One knob, two places. In the first it sits on the end of a ball screw with a 5 mm lead, for setting a slide by hand; under power this screw turns at 3,000 rpm. In the second it sits on a setting encoder with 20 clicks a turn. Both shafts are plain, 12 mm across, and stand 20 mm out of a flat face. Round the screw that face has a 22 mm hole with a bearing behind it, which should be shielded from splashes. The fingers apply up to 0.5 N m. The user should be able to read off part turns. Oil splashes both places. Eighty a year.

Because it can spin at 3,000 rpm next to a hand, the knob must be round, light and without anything that stands out. I turn it from 6061 aluminium bar, 40 mm across and bored 12.02 mm.

It begins 1.5 mm off the face and ends flush with the shaft at 20 mm. A hub of 26 mm comes first and covers the 22 mm hole, so splashes do not run straight at the bearing. The grip begins 5 mm from the face.

An M6 set screw holds it, 10 mm from the face. With a 10 mm long screw its outer end lies 4 mm under the rim. At the shaft's surface 0.5 N m is only 83 N.

Twenty grooves are milled along the whole rim. One groove is one click on the encoder, and 0.25 mm on the ball screw. They also give the fingers hold. Part turns can't be read off unless something fixed stands beside the grooves. So I ask the designers of the ball screw's end plate and of the encoder's box for an engraved line each, 10 mm long, straight above the shaft and from 20 to 30 mm off its axis, just outside the 40 mm rim. The groove in line with the set screw's hole is the zero, and the others are counted from it. On the encoder, the set screw is tightened while the shaft rests in a click and a groove stands at the line.

The wall with the line lies 5 mm behind the rim at the ball screw, and 10 mm at the encoder, whose 5 mm collar stands between. Grooves in the rim's outer 6 mm alone would end 19 mm from the encoder's line. Seen from 10 degrees to the side, they would be read 3.4 mm off, which is over half the 6.3 mm from groove to groove. Along the whole rim it is 1.8 mm.

The part in OpenSCAD (millimetres):

```openscad
// Traverse knob.

$fn = 180;
eps = 0.01;

bearing_bore = 12;  // deep groove ball bearing 6001, 12 x 28 x 8
bore = bearing_bore + 0.02;
edge = 0.5;

start = 1.5;
hub_d = 26;
hub_end = 5;
knob_d = 40;
knob_end = 20;

set_screw_d = 6;
set_screw_z = 10;
set_screw_span = [-11, 5];

tick_d = 1.191;
tick_count = 20;
tick_span = [hub_end, knob_end];  // the whole rim, to end near the line on the wall; the groove at the set screw is the zero


// A section of (radius, z) turned about z, its outer corners chamfered.
module stepped() {
    rotate_extrude()
        polygon([
            [bore / 2 + edge, start],
            [hub_d / 2 - edge, start],
            [hub_d / 2, start + edge],
            [hub_d / 2, hub_end],
            [knob_d / 2 - edge, hub_end],
            [knob_d / 2, hub_end + edge],
            [knob_d / 2, knob_end - edge],
            [knob_d / 2 - edge, knob_end],
            [bore / 2 + edge, knob_end],
            [bore / 2, knob_end - edge],
            [bore / 2, start + edge]
        ]);
}

module knob_set_screw() {  // radial, from the -y side
    translate([0, -bearing_bore / 2 - 10, set_screw_z])
        rotate([90, 0, 0])
            translate([0, 0, set_screw_span[0]])
                cylinder(d = set_screw_d, h = set_screw_span[1] - set_screw_span[0]);
}

module scale_ticks(r, count, span) {  // round-bottomed and at an open edge
    for (k = [0 : count - 1])
        rotate([0, 0, 360 * k / count])
            translate([r + 0.3, 0, span[0]])
                cylinder(d = tick_d, h = span[1] - span[0] + eps);
}

difference() {
    stepped();
    knob_set_screw();
    scale_ticks(knob_d / 2, tick_count, tick_span);
}
```
